- Job: shut three contacts into the back of a 16 A outlet, and hold them when a plug is pushed in with up to 75 N.
- Datum: outlet centre; z = 0 on the case's front, the back is at negative z (mm).
- The outlet body ends at z -28.5, 28x20 in outline, with bosses 4.8 across at y ±12.2. Their pilot holes are 1.9 wide and 8 deep.
- Contact rooms there: x 0.7 to 12.7 either side, y 0.5 to 8.5; and x -6.35 to 6.35, y -8.5 to -0.5.
- The contacts' webs end at z -27. Their tabs, 6.8x0.8, run on to z -41, centred at (-6.5, 1.55), (6.5, 6.45) and (0, -6.45).
- Leads are soldered to the tabs from z -33.7 on.
- 230 V between poles; the material mustn't feed a fire.
- 16,000 a year.

The contacts stop 1.5 mm short of the body's end, so a flat plate would let them slide. I mould a 2.4 mm plate with three spigots that reach 1.5 mm into the rooms and stop the webs. They fit with 0.2 mm a side, and lengthen the path between poles. The material is PBT-GF30 V0.

Each tab passes a slot of 7 x 1 mm. Through the spigot the slot is 8 x 2 mm, with a funnel between, so three tabs find their way at once. The plate's back lies at z -30.9, 2.8 mm clear of the solder.

Two 2.2 x 9.5 mm tapping screws go through 2.5 mm holes and get 7.1 mm of grip. With 75 N in the middle of the 24.4 mm between them, and 20 mm of plate left beside a slot, bending comes to about 24 MPa, which this plastic carries easily.

The part in FreeCAD (millimetres):

```python
"""Outlet cap."""

import math

import FreeCAD as App
import Part
from FreeCAD import Vector

PLAY = 0.2
BLOCK_W, BLOCK_H, BLOCK_R = 28, 20, 4  # the plate's outline where it meets the outlet body
POLES = {"live": (-6.5, 4, 180), "neutral": (6.5, 4, 0), "earth": (0, -4, 180)}  # middle of each contact, and its turn; the tab's slot lies LEAF_Y to one side
COLLAR_Z = -28.5
ROOMS_W, ROOMS_H, ROOMS_R, SHELF, RIB = 25.4, 17, 2.5, 1, 1.4  # contact rooms
CAP_T, CAP_SCREWS, BOSS_D = 2.4, 24.4, 4.8  # two screws draw the cap tight; it takes the plug's push, 75 N at most
CAP_CLEAR = 2.5
STRIP = 0.8
TAB_W = 6.8
LEAF_Y = 2.45
WEB_BACK = -27
DRAFT = 2  # degrees


def centred_box(width, height, depth, z):
    """A box centred on the Z axis, standing on z."""
    return Part.makeBox(width, height, depth, Vector(-width / 2, -height / 2, z))


def rectangle(width, height, z):
    """A rectangular wire centred on the Z axis."""
    x, y = width / 2, height / 2
    return Part.makePolygon(
        [Vector(-x, -y, z), Vector(x, -y, z), Vector(x, y, z), Vector(-x, y, z), Vector(-x, -y, z)]
    )


def drafted(arcs, height):
    """A solid from COLLAR_Z up, or down if height is negative, narrowing by DRAFT.

    Lines join the arcs, each given as (x, y, radius, start, end), counterclockwise round the outline.
    """
    wires = []
    for z, inset in ((COLLAR_Z, 0), (COLLAR_Z + height, abs(height) * math.tan(math.radians(DRAFT)))):
        curves = []
        for x, y, radius, start, end in arcs:
            r = radius - inset if end > start else radius + inset  # hollow arcs grow
            angles = [math.radians(a) for a in (start, (start + end) / 2, end)]
            curves.append([Vector(x + r * math.cos(a), y + r * math.sin(a), z) for a in angles])
        edges = []
        for points, following in zip(curves, curves[1:] + curves[:1]):
            edges.append(Part.Arc(*points).toShape())
            edges.append(Part.makeLine(points[-1], following[0]))
        wires.append(Part.Wire(edges))
    return Part.makeLoft(wires, True, True)


def funnel(width, height, depth, lead):
    """A slot down from z = 0, with a lead-in at its mouth."""
    mouth = Part.makeLoft(
        [rectangle(width + 2 * lead, height + 2 * lead, 0), rectangle(width, height, -lead)], True, True
    )
    slot = centred_box(width, height, depth, -depth)
    return slot.fuse(mouth)


def cap_plate():
    """The outlet's collar with its two screw bosses."""
    x, y = BLOCK_W / 2, BLOCK_H / 2
    boss_x, boss_y = BOSS_D / 2, CAP_SCREWS / 2
    blend = 1
    arcs = []
    for s, turn in ((1, 0), (-1, 180)):  # each half runs from one long side over a boss to the other
        arcs += [
            (s * (x - BLOCK_R), s * (y - BLOCK_R), BLOCK_R, turn, turn + 90),
            (s * (boss_x + blend), s * (y + blend), blend, turn + 270, turn + 180),
            (0, s * boss_y, boss_x, turn, turn + 180),
            (-s * (boss_x + blend), s * (y + blend), blend, turn, turn - 90),
            (-s * (x - BLOCK_R), s * (y - BLOCK_R), BLOCK_R, turn + 90, turn + 180),
        ]
    return drafted(arcs, -CAP_T)


def spigot_block(x, y, width, height, corner, outer):
    """A spigot centred on x, y; outer is the radius of its corner towards +x and +y."""
    w, h = width / 2, height / 2
    arcs = [
        (x + w - outer, y + h - outer, outer, 0, 90),
        (x - w + corner, y + h - corner, corner, 90, 180),
        (x - w + corner, y - h + corner, corner, 180, 270),
        (x + w - corner, y - h + corner, corner, 270, 360),
    ]
    return drafted(arcs, WEB_BACK - COLLAR_Z)


def cap_spigots():
    """Spigots for the three contact rooms, with play all round."""
    height = (ROOMS_H - SHELF) / 2 - 2 * PLAY
    y = (ROOMS_H + SHELF) / 4
    corner = 0.5 - PLAY

    neutral = spigot_block(
        (ROOMS_W + RIB) / 4, y, (ROOMS_W - RIB) / 2 - 2 * PLAY, height, corner, ROOMS_R - PLAY
    )
    live = neutral.mirror(Vector(0, 0, 0), Vector(1, 0, 0))
    earth = spigot_block(0, -y, ROOMS_W / 2 - 2 * PLAY, height, corner, corner)
    return live, neutral, earth


def cap_slot():
    """The way for one tab: wide through the spigot, close through the plate."""
    width, height, lead = TAB_W + PLAY, STRIP + PLAY, 0.5
    wide = centred_box(width + 2 * lead, height + 2 * lead, WEB_BACK - COLLAR_Z, 0)
    return funnel(width, height, CAP_T, lead).fuse(wide).translated(Vector(0, LEAF_Y, COLLAR_Z))


cap = cap_plate()

# spigots shut the contacts in and lengthen the creepage
for spigot in cap_spigots():
    cap = cap.fuse(spigot)

for x, y, turn in POLES.values():
    cap = cap.cut(cap_slot().rotated(Vector(0, 0, 0), Vector(0, 0, 1), turn).translated(Vector(x, y, 0)))

for y in (-CAP_SCREWS / 2, CAP_SCREWS / 2):
    cap = cap.cut(Part.makeCylinder(CAP_CLEAR / 2, CAP_T, Vector(0, y, COLLAR_Z - CAP_T)))

result = cap.removeSplitter()
Part.show(result)
```
